A horizontal electric motor lies in two cradles on a boat's oil tank. This part holds it down and also carries the cover's only screw. All sizes are from the motor's axis, at the middle of the strap.

- The motor is 66 mm in diameter. With its pump it weighs up to 2 kg and lifts at 3 g when the boat rebounds, so about 60 N.
- Two bosses for ST3.5 × 16 tapping screws stand 40 mm to each side, with their tops 14.5 mm below the axis.
- The underside of the cover's screw seat is 63.6 mm above the axis. The screw is ST4.2 × 19 and passes 2.4 mm of cover.
- The wiring needs two places for cable ties: over the motor about 21 mm to the rear, and 38.5 mm to one side about 25 mm to the rear.
- Damp, salty air.
- 5,000 needed a year.

Sixty newtons over two screws is 30 N each, so strength is easy. The part earns its place by doing three jobs, which suits a moulding. Glass-filled nylon holds tapping screws and doesn't rust.

The band is 2.4 mm thick and 14 mm wide at the feet. Its legs splay 3° so that it leaves the core and drops over the motor. The undersides of the feet lie 14 mm below the axis, 0.5 mm above the bosses, so tightening the screws clamps the motor. Gussets at both edges stiffen the feet.

A post rises from the crown to the cover's seat. Its pilot is 18 mm deep for the 16.6 mm of screw that enters it, and the post is cored below that to avoid a thick lump.

Two flat tabs, 8 mm wide, take the cable ties. A toe under each end keeps the tie from slipping off.

The model, in build123d:

```python
"""Strap. z = 0 lies 122 mm below the common axis of motor and pump; x = 0 is the strap's middle, and the rear is at -x."""

from math import cos, radians, tan
from build123d import *

DRAFT, WALL = 1, 3
CLEAR_D = 4
PLAY = 0.3
COVER_TOP = 191.5
COVER_T = 2.4
WELL_Z = COVER_TOP - 3.5
AXIS_Z, JOINT_X, MOTOR_D = 122, 27, 66
STRAP_W = 14
STRAP_T = 2.4
STRAP_FOOT = 108
STRAP_Y = 40
LEG_SPLAY = 3
CREST, TAB_L, TAB_W, TAB_T, TAB_LIFT = AXIS_Z + MOTOR_D / 2, 26, 8, 3.5, 1.5
GUSSET_T, GUSSET_TOP, GRIP_L, GRIP_Y = 2.4, AXIS_Z + 8, 31, -38.5
POST_D, POST_TOP, POST_PILOT, POST_PILOT_DEPTH = 8.8, WELL_Z - COVER_T, 3.4, 18
UP = (Align.CENTER, Align.CENTER, Align.MIN)
DOWN = (Align.CENTER, Align.CENTER, Align.MAX)
PUMP = Plane.YZ.location * Pos(0, AXIS_Z, JOINT_X)
STRAP_SCREWS = [(0, -STRAP_Y), (0, STRAP_Y)]


def slope(height, angle=DRAFT):
    return height * tan(radians(angle))


def above(z):
    return Plane.XY.offset(z)


def arch(radius, foot, splay=0):
    """A round-headed outline about the pump's axis, down to the height foot."""
    drop = AXIS_Z - foot
    with BuildSketch(mode=Mode.PRIVATE) as outline:
        with BuildLine():
            head = CenterArc((0, 0), radius, splay, 180 - 2 * splay)
            half = radius / cos(radians(splay)) + slope(drop, splay)
            Polyline(head @ 1, (-half, -drop), (half, -drop), head @ 0)
        make_face()
    return outline.sketch


with BuildPart() as strap:
    with BuildSketch(Plane(PUMP).offset(-JOINT_X)):
        add(arch(MOTOR_D / 2 + STRAP_T, STRAP_FOOT, LEG_SPLAY))
    extrude(amount=STRAP_W, both=True)
    with Locations((0, 0, STRAP_FOOT)):
        Box(2 * STRAP_W, 100, WALL, align=UP)
    for z, half in ((STRAP_FOOT, STRAP_Y + 4), (GUSSET_TOP, MOTOR_D / 2)):  # gussets
        with BuildSketch(above(z)):
            with Locations((STRAP_W / 2, 0)):
                Rectangle(2 * (GUSSET_T - slope(z - STRAP_FOOT)), 2 * half)
    mirror(loft(ruled=True), about=Plane.YZ)
    with BuildSketch(above(STRAP_FOOT)):
        RectangleRounded(STRAP_W, 2 * STRAP_Y + 8.6, 1.5)
    extrude(amount=60, taper=DRAFT, mode=Mode.INTERSECT)
    with Locations((0, 0, CREST)):
        Cone(POST_D / 2 + 0.8, POST_D / 2, POST_TOP - CREST, align=UP)
    for root, reach, y, z in ((0, TAB_L, 0, CREST + TAB_LIFT), (STRAP_W / 2 - 2, GRIP_L, GRIP_Y, STRAP_FOOT)):  # tabs for the cable ties, which their toes keep on
        with BuildSketch(above(z)):
            with Locations((-reach, y)):
                Rectangle(reach - root, TAB_W, align=(Align.MIN, Align.CENTER))
        extrude(amount=TAB_T, taper=DRAFT)
        with Locations((1 - reach, y, z)):
            Box(2, TAB_W, TAB_LIFT - PLAY, align=DOWN)
    with BuildSketch(Plane(PUMP).offset(-JOINT_X)):
        add(arch(MOTOR_D / 2, STRAP_FOOT, LEG_SPLAY))
    extrude(amount=STRAP_W, both=True, mode=Mode.SUBTRACT)
    with Locations((0, 0, POST_TOP)):
        Cone(POST_PILOT / 2 - 0.17, POST_PILOT / 2, POST_PILOT_DEPTH, align=DOWN, mode=Mode.SUBTRACT)
    with Locations((0, 0, POST_TOP - POST_PILOT_DEPTH)):
        Cone(2.8, 2.4, 20, align=DOWN, mode=Mode.SUBTRACT)
    with Locations(*[(x, y, STRAP_FOOT + WALL) for x, y in STRAP_SCREWS]):
        Hole(CLEAR_D / 2)

result = strap.part
```
